Our survey boat has two instrument masts of aluminium tube, 34 mm outside and 31 mm bore. Three of their four ends need a female 5/8-11 UNC thread on the mast's axis; that's 180 ends a year.

At a mast's foot, a stainless 5/8-11 bolt comes up from below through the mounting plates and enters the thread by up to 24 mm. The plates bear on the mast's end face. At the top of the aft mast, the same thread takes a customer's instrument. That end stands open to the rain, and no water may run through the mast into the hull.

The worst load is 100 N sideways at the top of a mast 431 mm high, so 43 N·m at its foot. Salt spray.

A round plug with a thread is lathe work: 6061 bar, turned from both ends, tapped and anodised. It resists salt by itself and has the same expansion as the mast. The stainless bolt would corrode the thread in salt spray and seize, so it goes in with thread locker, which keeps the water out; an instrument's stud gets grease.

A 3 mm collar of 34 mm diameter caps the tube and gives the plates a full-width face. Under 43 N·m the mast would tip over the edge of that face, so the bolt must hold about 43 / 0.0165 = 2.6 kN, which is little for this thread.

The spigot is 38 mm long and 30.6 mm across. It leaves 0.2 mm all round for epoxy, which avoids welding a 1.5 mm wall.

The thread is 27.5 mm deep, so the bolt clamps before it bottoms. Many survey instruments have a female 5/8-11 thread themselves; at the top of the aft mast these need a double-ended stud. The mast's designer is asked to supply one with the mast: stainless 5/8-11 threaded rod, 40 mm long. Greased and screwed in to the end of the thread, it stands 40 - 27.5 = 12.5 mm proud, which gives the instrument about five turns and lets it seat on the collar. It comes out again for an instrument that has its own stud. The hole is blind: its core ends 34.5 mm down and leaves 6.5 mm of solid metal, or 2.4 mm under the tip of a 118° drill, which keeps out the rain.

The model, in FreeCAD:

```python
"""Mast socket. Ends a mast in a 5/8-11 UNC thread, which is blind to keep rain out of the hull."""

import FreeCAD as App
import Part
from FreeCAD import Vector

UNC_D = 15.875
MAST_D, MAST_BORE = 34, 31
MAST_COLLAR = 3
MAST_SPIGOT = 38
SOCKET_THREAD = 27.5
SOCKET_CORE = (13.5, 34.5)
EDGE = 0.5  # chamfer round the collar's face
SPIGOT_D = MAST_BORE - 0.4  # room for the adhesive
SOCKET_OUTSIDE = [(MAST_D - 2 * EDGE, 0), (MAST_D, EDGE), (MAST_D, MAST_COLLAR), (SPIGOT_D, MAST_COLLAR), (SPIGOT_D, MAST_COLLAR + MAST_SPIGOT - 1), (SPIGOT_D - 2, MAST_COLLAR + MAST_SPIGOT)]


def half_section(outside):
    """The section of a turned piece about z, from its outline."""
    corners = [*outside, (0, outside[-1][1]), (0, outside[0][1]), outside[0]]
    return Part.Face(Part.makePolygon([Vector(d / 2, 0, z) for d, z in corners]))


socket = half_section(SOCKET_OUTSIDE).revolve(Vector(0, 0, 0), Vector(0, 0, 1), 360)
socket = socket.cut(Part.makeCylinder(UNC_D / 2, SOCKET_THREAD))
core_d, core_depth = SOCKET_CORE
socket = socket.cut(Part.makeCylinder(core_d / 2, core_depth))

result = socket
Part.show(result)
```
